One flank of a robot's forearm is open, so that two circuit boards and a cable harness can be fitted. We need the lid, 1,500 a year.

- The opening lies in one plane. Datum: the middle of its rear edge.
- M4 threads at 26 mm forward, 38 mm to either side, and at 140 mm forward, 44 mm to either side. Each is in a lug flush with that plane.
- The forearm is 108 mm wide. Its painted skin must carry on over the lid without a step, and comes down to the plane about 160 mm forward.
- At least 20 mm clear height above the plane for the harness, over the first 130 mm.
- Screw heads may not stand out, because loose air tubes run close by.
- It comes off for service, carries no load, and sits over live 48 V boards.

A curved, unloaded shell at 1,500 a year is a moulding job. I choose flame-retardant ABS, because there are live boards under it, with a wall of 2.5 mm.

Its outside is the forearm's own surface above the seam. The flanks already curve inward there, so it leaves the mould straight up. The rear edge leans 3° for the same reason and stands 0.4 mm off the casting. The rim is set back 0.06 mm for the casting's paint. Inside, the roof is about 26 to 29 mm above the plane over the first 130 mm.

Each screw sits in a recess that runs out through the flank, so it needs no slide in the mould. The recess's floor is 2.44 mm thick and lies right on the lug, so the screw squeezes plastic against metal and doesn't bend the shell. The recess is at least 9 mm across, enough for a button head on an 8 mm spring washer, which takes up the creep of the ABS.

CAD program (build123d, mm):

```python
"""Forearm motor cover. The brief's datum lies at (26, -106, 0): +X is up from the opening's plane, -Y is forward, and Z runs across the forearm."""

import functools
import math
from bisect import bisect
from itertools import accumulate
from build123d import *

FOREARM = 400
SKIN = 2.5
PAINT = 0.06  # between a casting and its cover
CLEAR = {3: 3.4, 4: 4.5, 5: 5.5, 6: 6.6, 8: 9}
SIDE_SEAM = 26
FOREARM_ROWS = ((-94.5, -54, -94.5, 54, -54, 54, 0, 2, 2, 2, 2), (-125, -54, -125, 54, -68, 55, -4, 2.6, 2.6, 2.6, 2.6), (-170, -54, -170, 54, -112, 57, -20, 4.5, 4.5, 5, 5),
                (-236, -54, -236, 54, -132, 58, -30, 7, 7, 6, 6), (-256, -54, -256, 54, -132, 44, -40, 7, 7, 6, 6), (-302, -54, -302, 54, -132, -34, -72, 7, 7, 6, 6),
                (-335, -54, -335, 54, -132, -44, -74, 6, 6, 6, 6), (-FOREARM, -54, -FOREARM, 54, -132, -44, -74, 6, 6, 6, 6))
MOTOR_COVER_REAR = -106
MOTOR_COVER_SCREWS = [(y, s * z, s * 90) for y, z in ((-132, 38), (-246, 44)) for s in (-1, 1)]


def at(origin, z, x):
    return Location(Plane(origin, x_dir=x, z_dir=z))


def side(x, way, y=0, z=0):
    """A place on the plane at x that looks to the left (1) or right (-1); its own x runs to the rear."""
    return at((x, y, z), (way, 0, 0), (0, 1, 0))


def side_spots(x, way, points):
    """Places (y, z, outward angle) on the plane at x."""
    return [at((x, y, z), (way, 0, 0), (0, math.cos(math.radians(a)), math.sin(math.radians(a)))) for y, z, a in points]


FLIP = Rot(180, 0, 0)


def rod(place, d, z0, z1):
    return Solid.make_cylinder(d / 2, z1 - z0, Plane(place * Pos(0, 0, z0)))


def block(place, w, h, z0, z1):
    return Solid.make_box(w, h, z1 - z0, Plane(place * Pos(-w / 2, -h / 2, z0)))


def beyond(place):
    """All that lies on a place's +z side."""
    return block(place, 1400, 1400, 0, 700)


def outline(circles, inset=0):
    """Arcs round circles (u, v, radius), anticlockwise, joined by their tangents; a negative radius is hollow."""
    circles = [(Vector(u, v), r - inset) for u, v, r in circles]
    ways, edges = [], []
    for (a, ra), (b, rb) in zip(circles, circles[1:] + circles[:1]):
        turn = math.atan2((b - a).Y, (b - a).X) - math.acos((ra - rb) / (b - a).length)
        ways.append(Vector(math.cos(turn), math.sin(turn)))
    for k, (c, r) in enumerate(circles):
        d, rd = circles[(k + 1) % len(circles)]
        edges += [Edge.make_tangent_arc(c + ways[k - 1] * r, Vector(-ways[k - 1].Y, ways[k - 1].X), c + ways[k] * r), Edge.make_line(c + ways[k] * r, d + ways[k] * rd)]
    return Face(Wire(edges))


def pad(circles, place, height, draft=2.0, edge=0.0, inset=0.0):
    """A drafted block that stands on a place (or hangs under it), its far edge rounded."""
    face = outline(circles if height > 0 else [(u, -v, r) for u, v, r in circles[::-1]], inset)
    body = Solid.extrude_taper(face, (0, 0, abs(height)), draft) if draft else Solid.extrude(face, (0, 0, abs(height)))
    if edge:
        body = body.fillet(edge, body.faces().sort_by(Axis.Z)[-1].edges())
    return (place if height > 0 else place * FLIP) * body


def tongue(place, r, z0, z1, reach=22, flare=0.0):
    """A boss or recess round a screw that runs out along x into the wall."""
    grow = (z1 - z0) * math.tan(math.radians(flare))
    return pad([(0, 0, r + grow), (reach, 0, r + grow + 1)], place * Pos(0, 0, z1), z0 - z1, flare)


def quarter(centre, u, v, n, lean):
    """A quarter of a section, from u to v. n: 2 is an ellipse, 6 nearly square. lean: draft along v and along u."""
    pairs = [(math.cos(t := k * math.pi / 400) ** (2 / n) if k < 200 else 0, math.sin(t if k < 200 else math.pi / 2) ** (2 / n)) for k in range(201)]
    lu, lv = lean[0] * v.length / u.length, lean[1] * u.length / v.length
    fine = [centre + u * (c * (1 - lu * s)) + v * (s * (1 - lv * c)) for c, s in pairs]
    run = [0, *accumulate((b - a).length for a, b in zip(fine, fine[1:]))]
    marks = [(bisect(run, s := run[-1] * k / 8) - 1, s) for k in range(1, 8)]
    points = [fine[0], *(fine[i] + (fine[i + 1] - fine[i]) * ((s - run[i]) / (run[i + 1] - run[i])) for i, s in marks), fine[-1]]
    ways = [(v - u * lu).normalized() * (run[-1] / 8), (v * lv - u).normalized() * (run[-1] / 8)]
    return Edge.make_spline(points, ways, parameters=list(range(9)), scale=False)


def cross_section(row, lean):
    ya, za, yb, zb, x0, x1, mid, *full = row
    centre, half = Vector(mid, (ya + yb) / 2, (za + zb) / 2), Vector(0, (ya - yb) / 2, (za - zb) / 2)
    return [quarter(centre, half * s, Vector(x - mid, 0, 0), n, lean) for (s, x), n in zip(((1, x1), (-1, x1), (-1, x0), (1, x0)), full)]


def even(rows, count):
    """Rows at even steps, on curves that pass through the given ones and never overshoot them."""
    steps = [math.hypot(max(math.dist(a[:2], b[:2]), math.dist(a[2:4], b[2:4])), (a[5] - b[5]) / 2) for a, b in zip(rows, rows[1:])]
    rates = [[(v - u) / h for u, v in zip(a, b)] for a, b, h in zip(rows, rows[1:], steps)]
    slopes = [rates[0], *([2 * p * q / (p + q) if p * q > 0 else 0 for p, q in zip(a, b)] for a, b in zip(rates, rates[1:])), rates[-1]]
    out = []
    for i in range(count):
        s, k = i * sum(steps) / (count - 1), 0
        while k < len(steps) - 1 and s > steps[k]:
            s, k = s - steps[k], k + 1
        t, h = s / steps[k], steps[k]
        out.append([(1 + 2 * t) * (1 - t) ** 2 * a + t * (1 - t) ** 2 * h * p + t * t * (3 - 2 * t) * b + t * t * (t - 1) * h * q for a, b, p, q in zip(rows[k], rows[k + 1], slopes[k], slopes[k + 1])])
    return out


def narrowed(row, by, left=1.0, right=1.0, ahead=0.0):
    span = math.dist(row[:2], row[2:4])
    dy, dz = (row[2] - row[0]) / span * by, (row[3] - row[1]) / span * by
    return [row[0] + dy + ahead, row[1] + dz, row[2] - dy + ahead, row[3] - dz, row[4] + by * right, row[5] - by * left, *row[6:]]


@functools.cache
def hull(rows, count, lean, wall=0, end=0):
    """A smooth body through rows, or with a wall the room in it. It ends in a drum about x, or flat with an edge of radius end."""
    rows = even(rows, count)
    near = [(rows[max(k - 1, 0)], rows[min(k + 1, count - 1)]) for k in range(count)]
    steps = [(math.dist(p[:2], q[:2]) + math.dist(p[2:4], q[2:4])) / 2 for p, q in near]
    rows = [narrowed(r, wall, math.hypot(1, (q[5] - p[5]) / h), math.hypot(1, (q[4] - p[4]) / h)) for r, (p, q), h in zip(rows, near, steps)]
    sections = [cross_section(r, lean) for r in rows]
    faces = [f for f in Solid.make_loft([Wire(s) for s in sections]).faces() if f.geom_type != GeomType.PLANE]
    if end:
        turns = [math.radians(a) for a in range(0, 91, 15)]
        cap = Solid.make_loft([Wire(cross_section(narrowed(rows[-1], (end - wall) * (1 - math.cos(a)), ahead=(end - wall) * math.sin(a * 0.96)), lean)) for a in turns])
        faces += cap.faces().sort_by(Axis.Y)[1:]
    else:
        axis = Axis((0, (rows[-1][0] + rows[-1][2]) / 2, (rows[-1][1] + rows[-1][3]) / 2), (1, 0, 0))
        faces += [Face.revolve(edge, 180, axis) for edge in sections[-1][1:3]]
    return Solid(Shell([*faces, Face(Wire(sections[0]))])).fix()


def forearm_hull(wall=0):
    return hull(FOREARM_ROWS, 26, (0, 0.025), wall)


MOTOR_LUGS = side_spots(SIDE_SEAM, 1, MOTOR_COVER_SCREWS)
FOREARM_RIM = at((SIDE_SEAM, MOTOR_COVER_REAR, 0), (-math.sin(math.radians(3)), -math.cos(math.radians(3)), 0), (0, 0, 1))  # the cover's rear edge


def cover_outer(skin, screws, hole=CLEAR[4]):
    """What the cavity forms: the skin with a recess and a hole for each screw."""
    return (skin & beyond(screws[0] * Pos(0, 0, PAINT))) - [tongue(p, 4.5, SKIN, 60, 30, 1.5) for p in screws] - [rod(p, hole, -1, SKIN + 1) for p in screws]


def cover_room(room, screws):
    """What the core forms: the room, less the wall round each recess."""
    return room - [tongue(p, 4.4 + SKIN, -2, 70, 30, 1.5) for p in screws]


@functools.cache
def motor_cover_forms():
    seam, rim = side(SIDE_SEAM, 1), FOREARM_RIM * Pos(0, 0, 0.4)
    return cover_outer(forearm_hull() & beyond(seam) & beyond(rim), MOTOR_LUGS), cover_room(forearm_hull(SKIN) & beyond(seam * Pos(0, 0, -1)) & beyond(rim), MOTOR_LUGS)


forms = motor_cover_forms()

with BuildPart() as cover:
    add(forms[0])
    add(forms[1], mode=Mode.SUBTRACT)

result = cover.part
```
